This part closes the rear of a joint motor and holds the shaft's rear bearing, 20 x 27 x 4 mm. The motor housing has a 70 mm bore, 76 mm outside diameter and three radial M2 screws, 3 mm inside its end face, at 60°, 180° and 300°. From that end face, the bearing occupies the first 4 mm inward against a shaft shoulder, and the stator begins at 5.3 mm. Stator and rotor have an air gap of only 0.5 mm. Outside, a brake of 52 mm diameter and 1.2 Nm, an encoder and a circuit board are stacked on three M2.5 screws on a 46 mm circle, at the same angles as the M2 screws. About 6 W of heat arrives through a ring from 52 to 62 mm across, which is open from 82° to 128°, counted anticlockwise as seen from the motor. The motor's lead, 2.6 mm thick, must get out past the brake. Sixty a year.

The small air gap decides the process. Spigot and bearing seat are turned in one chucking, so the shaft runs true to the bore that holds the stator. I use 7075-T6, which also takes small threads and spreads the heat into the housing.

The spigot is 5 mm long and stays 0.3 mm off the stator. A rim of 76 mm, 1.2 mm thick, stops on the housing. The bearing seat ends in a lip of 25 mm bore, set 0.15 mm behind the bearing; without that gap the bearing could be squeezed against the shaft's shoulder before the rim seats.

The disc is solid, 6.2 mm thick, so the M2.5 threads run right through it and the back is flat for brake and heat path. A 3.5 mm hole at 27.8 mm radius and 120°, in the ring's opening, passes the lead, with a grommet, just outside the brake.

The model, in build123d:

```python
"""Elbow end shield. z points into the motor, and the motor housing's end face lies at z = -62.3."""

import math
from dataclasses import dataclass, replace
from typing import NamedTuple
from build123d import *

SLIP = 0.04
LEAD_IN = 0.5
PITCH = {1.6: 0.35, 2: 0.4, 2.5: 0.45, 3: 0.5, 4: 0.7, 5: 0.8, 6: 1, 8: 1.25, 10: 1.5, 12: 1, 20: 1.5}  # the last two are the connectors' fine threads
CLAMP_GAP = 0.15
SHAFT_BEARING = (20, 27, 4)  # 6704
SHIELD_SPIGOT = 5
SHIELD_RIM = 1.2
ENCODER_LONG = 4.5
CARRIER_LONG = 3.5
CARRIER_FLOOR = 1.2
CARRIER_PLAY = 0.4
FOOT_GAP = 0.5


@dataclass(frozen=True)
class Cartridge:
    """One size of joint. The seam is z = 0, the output lies above it and the motor below."""
    family: str  # names the pieces that sizes share
    name: str
    spigot: float  # diameters: the fit in the link, the body behind it, the output
    body: float
    output: float
    output_top: float
    bearing: tuple  # cross-roller: bore, outside, width
    lip: float
    pilot: float
    flange: float
    body_screws: tuple  # thread, circle, count
    hub_bore: float
    clamp_thick: float
    clamp_screws: tuple
    gear_d: float
    cup_d: float
    boss_d: float
    spline: tuple  # z of the circular spline's faces
    spline_screws: tuple
    sensor_d: float
    sensor: tuple  # z of the torque sensor's faces
    windows: tuple  # inner radius, outer radius, spoke width, corner
    rim_screws: tuple
    hub_screws: tuple
    web: float
    wall: float
    stator: tuple  # outside, bore, length
    rotor_bore: float
    brake: tuple  # outside, length
    stack_screws: tuple
    board_d: float
    notches: tuple  # angles between which the board carrier's skirt is open: for the motor's lead and, in the wrist, for the forearm's three arms

    bearing_z = property(lambda s: -s.lip - s.bearing[2])
    split_z = property(lambda s: s.bearing_z - s.pilot)
    flange_z = property(lambda s: s.split_z - s.flange)
    web_z = property(lambda s: s.spline[0] - s.web)
    step_z = property(lambda s: s.web_z - s.wall + 1)
    stator_z = property(lambda s: s.web_z - 0.5 - s.stator[2])
    end_z = property(lambda s: s.stator_z - 0.3 - SHIELD_SPIGOT)
    shield_z = property(lambda s: s.end_z - SHIELD_RIM)
    brake_z = property(lambda s: s.shield_z - s.brake[1])
    encoder_z = property(lambda s: s.brake_z - ENCODER_LONG)
    board_z = property(lambda s: s.encoder_z - CARRIER_LONG)
    lead_r = property(lambda s: s.brake[0] / 2 + 1.8)
    floor_z = property(lambda s: s.encoder_z - CARRIER_FLOOR)
    foot_z = property(lambda s: s.shield_z - FOOT_GAP)
    skirt = property(lambda s: ((s.brake[0] + CARRIER_PLAY) / 2, s.board_d / 2 - 1))  # inner and outer radius
    post_d = property(lambda s: 2 * s.stack_screws[0] + 0.6)


SHOULDER = Cartridge("Joint", "Shoulder", spigot=112, body=108, output=112, output_top=12, bearing=(80, 96, 8), lip=7.5, pilot=2, flange=3.5, body_screws=(3, 102, 12),
                     hub_bore=64, clamp_thick=3, clamp_screws=(3, 74, 12), gear_d=85, cup_d=62, boss_d=40, spline=(-29, -23), spline_screws=(4, 75, 8),
                     sensor_d=84, sensor=(2, 8), windows=(21, 33, 9, 3.5), rim_screws=(4, 75, 8), hub_screws=(6, 30, 8), web=8, wall=3,
                     stator=(85, 53, 19.5), rotor_bore=30, brake=(52, 8.5), stack_screws=(2.5, 46, 3), board_d=64, notches=((82, 128),))
ELBOW = replace(SHOULDER, name="Elbow", stator=(70, 43, 19.5))
FLIP = Rot(180, 0, 0)


class Holes(NamedTuple):
    """Holes of one kind. Each place lies on the work with its z pointing out."""
    at: list
    d: float
    depth: float
    tap: float = 0  # depth of the thread
    sink: float = 0  # diameter of the countersink
    spot: tuple = ()  # diameter and height of the counterbore above the place
    ream: bool = False


def tapped(at, d, depth):
    return Holes(at, d, depth + 2 * PITCH[d], tap=depth)


def circle_of(screws, z, start=0, down=False):
    """Places on a bolt circle, looking up or down."""
    _, circle, count = screws
    return [Rot(0, 0, start + 360 * k / count) * Pos(circle / 2, 0, z) * Rot(180 * down, 0, 0) for k in range(count)]


def around(radius, z, angles):
    """Places on a barrel, looking outward."""
    return [Rot(0, 0, angle) * Pos(radius, 0, z) * Rot(0, 90, 0) for angle in angles]


def drill(*kinds):
    """Cuts the holes into the part that is being built."""
    for h in kinds:
        r, core = h.d / 2, (h.d - PITCH[h.d]) / 2 if h.tap else h.d / 2
        mouth = max(h.sink / 2, r)
        top = [(0, h.spot[1]), (h.spot[0] / 2, h.spot[1]), (h.spot[0] / 2, 0)] if h.spot else [(0, 0.3), (mouth, 0.3)]
        wall = [(mouth, 0), (r, r - mouth)] if h.sink else [(r, 0)]
        wall += [(r, -h.tap), (core, -h.tap)] if h.tap else []
        tool = Solid.revolve(Face(Wire.make_polygon([(x, 0, z) for x, z in (*top, *wall, (core, -h.depth), (0, -h.depth - 0.6 * core))])), 360, Axis.Z)
        with Locations(*h.at):
            add(tool, mode=Mode.SUBTRACT)


def chamfered(profile):
    """The corners of a profile; a third number breaks that corner."""
    out = []
    for before, here, after in zip([profile[-1], *profile], profile, [*profile[1:], profile[0]]):
        for near in (before, after) if len(here) > 2 else (None,):
            share = here[2] / math.dist(here[:2], near[:2]) if near else 0
            out.append(tuple(a + (b - a) * share for a, b in zip(here[:2], near or here)))
    return [p for p, q in zip(out, [*out[1:], out[0]]) if math.dist(p, q) > 1e-6]


def turn(profile, mode=Mode.ADD):
    """Revolves a profile of (radius, z) about z."""
    with BuildSketch(Plane.XZ) as half:
        Polygon(*chamfered(profile), align=None)
    revolve(half.sketch, Axis.Z, mode=mode)


def turned(profile, *holes):
    with BuildPart() as part:
        turn(profile)
        drill(*holes)
    return part.part


SHIELD_ANGLES, STACK_START, LEAD_ANGLE, LEAD_HOLE = (60, 180, 300), 60, 120, 3.5


def shield_screws(s, radius):
    return around(radius, s.end_z + 3, SHIELD_ANGLES)


def end_shield_profile(s):
    fit, rim, seat, top = (s.stator[0] - SLIP) / 2, s.stator[0] / 2 + s.wall, SHAFT_BEARING[1] / 2, s.end_z + SHIELD_SPIGOT
    return [(seat, top, 0.3), (fit, top, LEAD_IN), (fit, s.end_z), (rim, s.end_z), (rim, s.shield_z, 0.3), (seat - 1, s.shield_z), (seat - 1, s.end_z - CLAMP_GAP), (seat, s.end_z - CLAMP_GAP)]


def end_shield_holes(s):
    thick = SHIELD_SPIGOT + SHIELD_RIM
    return [tapped(shield_screws(s, s.stator[0] / 2), 2, 7 - s.wall), tapped(stack_screws(s, s.shield_z), s.stack_screws[0], thick + 1),
            Holes([lead_hole(s)], LEAD_HOLE, thick + 0.5)]


def lead_hole(s):
    return Rot(0, 0, LEAD_ANGLE) * Pos(s.lead_r, 0, s.shield_z) * FLIP


def stack_screws(s, z):
    """Three long screws hold board, carrier, encoder head and brake to the end shield."""
    return circle_of(s.stack_screws, z, STACK_START, down=True)


result = turned(end_shield_profile(ELBOW), *end_shield_holes(ELBOW))
```
